Design the hand lever of an over-centre latch that pulls a box lid onto its seal, outdoors; 60,000 a year. Take its pivot as datum, a 3 mm rivet through two bracket ears that measure 17.6 over their outsides and reach 3.2 ahead of and behind the pivot and, with corners rounded to 2.9, 3.1 above it. The bracket's foot, 21 wide, lies 7 below the pivot and runs from 4.5 to 26.5 behind it; two screw heads, 8 across and 3.1 high, stand on its middle line, 6 and 22 behind the pivot. A sprung loop of 2 mm wire, 28.7 long, hooks on the lid at a point 21.1 ahead and 3.75 below; its two ends point inward and stop 14 apart. Shut, the loop should be stretched 0.5 mm and its line should pass 1 to 2.5 mm beneath the pivot. It pulls with up to 230 N on the way. The lever must lift past 90 degrees, stop there, and close with less than 50 N from a finger.

The loop's length and hook settle where its eye goes: 8 mm behind the pivot and 1.2 below. The span is then 29.2, half a millimetre more than the loop, and the line passes 1.9 beneath the pivot, so the pull holds the lever shut.

I stamp it from 1 mm stainless as a channel 20 wide. Its flanges clear the ears and land on the bracket's foot. The loop's 2 mm wire bears hardest: 230 N on two flanges is 230/(2 x 1 x 2) = 58 MPa, so 1 mm is enough. The flanges' lower edges rise toward the pivot.

The finger tab ends 31 mm behind the pivot, about four times the eye's distance, and turns outward so that a fingertip gets under it. Reliefs beside its neck let it bend apart from the flanges. At 97 degrees the channel's front edge meets the ears and ends the lift. A narrow tongue folds down over the rivet.

The part in OpenSCAD (millimetres):

```openscad
// Latch lever, shut. The pivot is at x = -14, z = 8; x points ahead, toward the lid, and z away from the box.

$fn = 96;

SHEET = 1;
LEVER_X = -14;
LEVER_Z = 8;
LEVER_W = 20;
LEVER_TOP = 12.5;
LATCH_RIVET = 3;
FLANGE_L = 21;
BAIL_X = -22;
BAIL_Z = 6.8;
BAIL_WIRE = 2;
PLAY = 0.2;

eps = 0.01;
side = (LEVER_W - SHEET) / 2;
neck = LEVER_X - FLANGE_L;
tab_bend = [neck - 2.5, LEVER_TOP];
tab_tip = [LEVER_X - 31, LEVER_TOP + 6.5];
tab_round = 3;

function heading(a, b) = atan2(b.y - a.y, b.x - a.x);
function normal(a) = [-sin(a), cos(a)];

// Line at distance d to the left of a middle line with corners of radius r
function beside(points, d, r, steps = $fn / 4) =
    let (n = len(points) - 1)
    [
        points[0] + d * normal(heading(points[0], points[1])),
        for (i = [1 : n - 1])
            let (
                a = heading(points[i - 1], points[i]),
                b = heading(points[i], points[i + 1]),
                u = [cos(a), sin(a)],
                v = [cos(b), sin(b)],
                turn = atan2(cross(u, v), u * v),
                s = sign(turn),
                centre = points[i] - r * tan(abs(turn) / 2) * u + s * r * normal(a)
            )
            for (k = [0 : steps])
                centre + (d - s * r) * normal(a + turn * k / steps),
        points[n] + d * normal(heading(points[n - 1], points[n]))
    ];

// Section of a strip, bent along this middle line
module bent(points, t = SHEET, radius = SHEET) {
    left = beside(points, t / 2, radius + t / 2);
    right = beside(points, -t / 2, radius + t / 2);
    polygon(concat(left, [for (i = [len(right) - 1 : -1 : 0]) right[i]]));
}

// Extrudes an XZ section to both sides of the middle plane
module across(width) {
    rotate([90, 0, 0])
        linear_extrude(height = width, center = true)
            children();
}

// Side view of the channel, open above its top
module flange_profile() {
    offset(r = 1.2) offset(delta = -1.2)
        difference() {
            translate([neck, SHEET])
                square([FLANGE_L + 3.3, LEVER_TOP + 2]);
            // the flanges rise toward the pivot
            polygon([
                [BAIL_X - 1, SHEET],
                [LEVER_X + 4, SHEET],
                [LEVER_X + 4, LEVER_Z - 2.5]
            ]);
        }
}

// channel; its front edge meets the ears and ends the lift
module channel() {
    intersection() {
        translate([neck - 1, 0, 0])
            rotate([90, 0, 90])
                linear_extrude(height = FLANGE_L + 3.3 + 2)
                    bent([[-side, 0], [-side, LEVER_TOP], [side, LEVER_TOP], [side, 0]]);
        across(LEVER_W + 2) flange_profile();
    }
}

// finger tab
module finger_tab() {
    difference() {
        across(LEVER_W)
            bent([[neck - 1.3, LEVER_TOP], tab_bend, tab_tip]);
        // rounded corners at the tip
        translate([tab_tip.x, 0, tab_tip.y])
            rotate([0, -heading(tab_bend, tab_tip), 0])
                for (m = [0, 1])
                    mirror([0, m, 0])
                        linear_extrude(height = 2 * SHEET, center = true)
                            translate([-tab_round, LEVER_W / 2 - tab_round])
                                difference() {
                                    square(tab_round + eps);
                                    circle(tab_round);
                                }
    }
}

difference() {
    union() {
        channel();
        finger_tab();
        translate([neck, 0, LEVER_TOP])
            cube([3, LEVER_W - 5 * SHEET, SHEET], center = true);
        // tongue over the rivet
        across(10)
            bent([
                [LEVER_X, LEVER_TOP],
                [LEVER_X + 5.3, LEVER_TOP],
                [LEVER_X + 5.3, LEVER_Z - 1]
            ]);
    }
    for (hole = [[LEVER_X, LEVER_Z, LATCH_RIVET], [BAIL_X, BAIL_Z, BAIL_WIRE]])
        translate([hole[0], 0, hole[1]])
            rotate([90, 0, 0])
                cylinder(h = LEVER_W + 2, r = (hole[2] + PLAY) / 2, center = true);
}
```
